This is the moving half of the valve in a 240 bar gas regulator. It closes upward against a PCTFE seat and is pushed open from above.

Datum: the seat's sealing edge, 3 mm in diameter. Above it the 3 mm bore continues for 2 mm. Below it the seat flares at 118 degrees included to a 6.8 mm guide bore, which runs from 1.1 to 7 mm below the edge. A pusher with a 1.65 mm socket waits above; with the valve shut, the socket's roof is 7.5 mm over the edge. A closing spring, 4.4 mm inside, presses up at 8.7 mm below the edge with 20 N.

Stroke is 0.75 mm, and 5 mm² must then be open. Proof pressure is 360 bar. The gas is ultra-pure and may be silane, so no metal may rub on metal at the guide. 3,000 a year.

A 1.6 mm stem leaves 5.06 mm² of the 3 mm bore open. At 360 bar it must push 254 N of gas and 20 N of spring, which is 136 MPa, still below the yield of annealed 316L.

The cone is 110 degrees included. A stroke of 0.75 mm opens a gap of 0.61 mm at a mean diameter of about 2.65, or 5.1 mm², so the cone doesn't throttle the bore. Being steeper than the seat's 118 degrees, it touches the edge first, and the seat's flare backs it if the plastic yields a little.

The 6.5 mm head slides in the plastic guide with 0.3 mm of play. Three flats, each 2.2 mm from the axis, pass about 10 mm² of gas, twice the valve's opening. A 4.3 mm tail centres the spring.

Everything is turned from 316L bar, with the flats milled, then polished and electropolished.

CAD program (CadQuery, mm):

```python
"""Poppet, stem up. Z = 0 is the face on which the spring presses, 8.7 mm below the seat's sealing edge with the valve shut."""

import math

import cadquery as cq

EDGE = 0.4
LAND_Z = 51
SEAT_Z = 35
SEAT_BORE = 3
SEAT_EDGE = 7
STEM_D, POPPET_D, POPPET_H, POPPET_ANGLE, TAIL_D, TAIL_L = 1.6, 6.5, 7.5, 110, 4.3, 1.5
POPPET_FLATS, POPPET_AF = 3, 4.4  # gas passes along them
PAD_H = 3.7
PAD_SOCKET = 2.2
CONE_SLOPE = 1 / math.tan(math.radians(POPPET_ANGLE / 2))
POPPET_Z = SEAT_Z + SEAT_EDGE - (POPPET_D - SEAT_BORE) / 2 * CONE_SLOPE - POPPET_H
POPPET_TOP = LAND_Z - PAD_H + PAD_SOCKET - POPPET_Z

# Evenly spaced flats, each POPPET_AF / 2 from the axis
flats = (
    cq.Workplane("XY", origin=(0, 0, -TAIL_L))
    .polygon(POPPET_FLATS, POPPET_AF / math.cos(math.pi / POPPET_FLATS))
    .extrude(TAIL_L + POPPET_TOP)
    .rotate((0, 0, 0), (0, 0, 1), 180 / POPPET_FLATS)
)

poppet = (
    cq.Workplane("XZ")
    .polyline([
        (0, -TAIL_L),
        (TAIL_D / 2, -TAIL_L),
        (TAIL_D / 2, 0),
        (POPPET_D / 2, 0),
        (POPPET_D / 2, POPPET_H),
        (STEM_D / 2, POPPET_H + (POPPET_D - STEM_D) / 2 * CONE_SLOPE),
        (STEM_D / 2, POPPET_TOP),
        (0, POPPET_TOP),
    ])
    .close()
    .revolve(360, (0, 0, 0), (0, 1, 0))
    .faces(">Z").edges().chamfer(EDGE / 4)
    .faces("<Z").edges().chamfer(EDGE)
    .intersect(flats)
)

result = poppet
```
